The soldering head hangs on this vertical shaft and turns through 360° at 300°/s, with up to 1.2 N m. All heights are from the iron's tip, which lies on the shaft's axis.

The head's clamp has a 12 H7 bore and grips from 133 to 160. Two angular contact bearings, 10 × 26 × 8, sit at 276 to 284 and 326 to 334 with a spacer between their inner rings; a nut has to preload them. Above them comes a belt pulley with a bore of 10, whose M4 set screw is at 342 and whose top is at 354.5. The nut is M10 × 1 and 5 high. At 269 a dowel of 3 × 8 must stand out 2.5 to push a stop ring.

The head weighs up to 2 kg. If the tip runs into a fixture, the drive pushes sideways on it with 125 N before it stalls. Flux fumes surround the lower part. 300 a year.

The crash sets the material. At the lower bearing 125 N has a lever of 280, and the 10 mm journal sees 125 × 280 / 98 = 357 MPa. That would bend mild steel; quenched and tempered 42CrMo4 bears it.

The shaft is turned from ground bar, 228 long. It is 12 in diameter up to 276, where a shoulder carries the lower bearing's inner ring. From there it is 10 all the way up. The corner under the ring has a radius of 0.2, since a sharp one would be a notch just where the crash bends the journal most. The radius still clears the ring's 0.3 chamfer. The nut on the M10 × 1 thread at the top clamps pulley, bearings and spacer against that shoulder in one stack, and so sets the preload.

A flat 0.5 deep and 6 long at 342 gives the set screw a seat and keeps its burr off the pulley's bore. The stop's dowel is pressed into a 2.98 hole, 6.5 deep from that side.

Hard chrome protects the lower part from flux. Journal, thread and dowel hole are masked, to keep their fits. The lower part's 12 is its size over the chrome, or it won't enter the clamp's bore: it is ground to 11.95, plated, and ground again to 12 h6.

The model, in CadQuery:

```python
"""R shaft. Hard-chromed bar with a journal for two 7000 bearings, a hole for the stop's pin, a seat for the pulley's set screw, and M10 x 1 at the top."""

import math
import cadquery as cq

TIGHT = 0.02

SHAFT_D, JOURNAL_D, SHAFT_Z = 12, 10, (133, 361)
BEARING_Z = (276, 326)
R_SET_Z = 342
R_STOP_PIN_Z = 269

(low, high), r, j = SHAFT_Z, SHAFT_D / 2, JOURNAL_D / 2
shoulder = BEARING_Z[0]

# the corner's radius of 0.2 clears the 0.3 chamfer of the bearing's ring
corner = 0.2
mid = corner * (1 - math.sqrt(0.5))

shaft = (
    cq.Workplane("XZ")
    .moveTo(0, low)
    .lineTo(r - 0.5, low)
    .lineTo(r, low + 0.5)
    .lineTo(r, shoulder)
    .lineTo(j + corner, shoulder)
    .threePointArc((j + mid, shoulder + mid), (j, shoulder + corner))
    .lineTo(j, high - 0.7)
    .lineTo(j - 0.7, high)
    .lineTo(0, high)
    .close()
    .revolve(360, (0, 0), (0, 1))
)

# seat for the set screw
seat = (
    cq.Workplane("XY")
    .box(r - j + 0.5, SHAFT_D, 6, centered=(False, True, True))
    .translate((-r, 0, R_SET_Z))
)

# blind hole for the stop's pin
pin_hole = (
    cq.Workplane("YZ", origin=(-r, 0, R_STOP_PIN_Z))
    .circle((3 - TIGHT) / 2)
    .extrude(6.5)
)

result = shaft.cut(seat).cut(pin_hole)
```
